A laboratory instrument shows its state by a light in its front cover, and this part brings the light of a 3 mm LED to the surface. The cover is 2.5 mm thick with an opening 10.2 × 4.2 mm; inside, there is 4 mm from the opening's centre up to the roof and 6.5 mm down to the open rim. The LED comes from behind on the same axis. Its body is 3 mm across and reaches 4.2 mm beyond a 3.8 mm collar. The field should look dark until lit and be readable across a room. Nothing loads it but a wiping cloth, and 1,500 are needed a year.

The part has to fill the opening, stay in it and hold the LED, so I make all three in one moulding of tinted PC, which looks dark when unlit and still passes the light. The window is 9.9 × 3.9 mm, 0.15 mm clear all round, and stands 2.7 mm high, so it ends 0.2 mm proud of the cover. Behind it a flange of 14 × 7 × 1.5 mm bears on the cover's inside and gives 1.4 to 1.9 mm of overlap for bonding; its upper edge, 3.5 mm above centre, clears the roof. A round stub, Ø6 with 1° of draft, has a bore of 3.1 mm, 5.5 mm deep. The LED's collar meets the stub's end before its dome reaches the bore's floor. The bore is 0.1 mm wider than the LED and doesn't grip it, so a drop of adhesive between collar and stub keeps it from sliding back out.

The part in CadQuery (millimetres):

```python
"""Light pipe."""

import cadquery as cq

WALL = 2.5
DRAFT = 1
LIGHT_W = 10
LIGHT_H = 4

pipe = (
    cq.Workplane("XY")
    .rect(LIGHT_W - 0.1, LIGHT_H - 0.1)
    .extrude(WALL + 0.2)
    .edges("|Z")
    .fillet(0.4)
)

flange = (
    cq.Workplane("XY", origin=(0, 0, -1.5))
    .rect(LIGHT_W + 4, LIGHT_H + 3)
    .extrude(1.5)
    .edges("|Z")
    .fillet(0.8)
)

result = (
    pipe.union(flange)
    .faces("<Z")
    .workplane(origin=(0, 0, 0))
    .circle(6 / 2)
    .extrude(7 - 1.5, taper=DRAFT)
    .faces("<Z")
    .workplane(origin=(0, 0, 0))
    .hole(3.1, 7 - 1.5)  # for a 3 mm LED
)
```
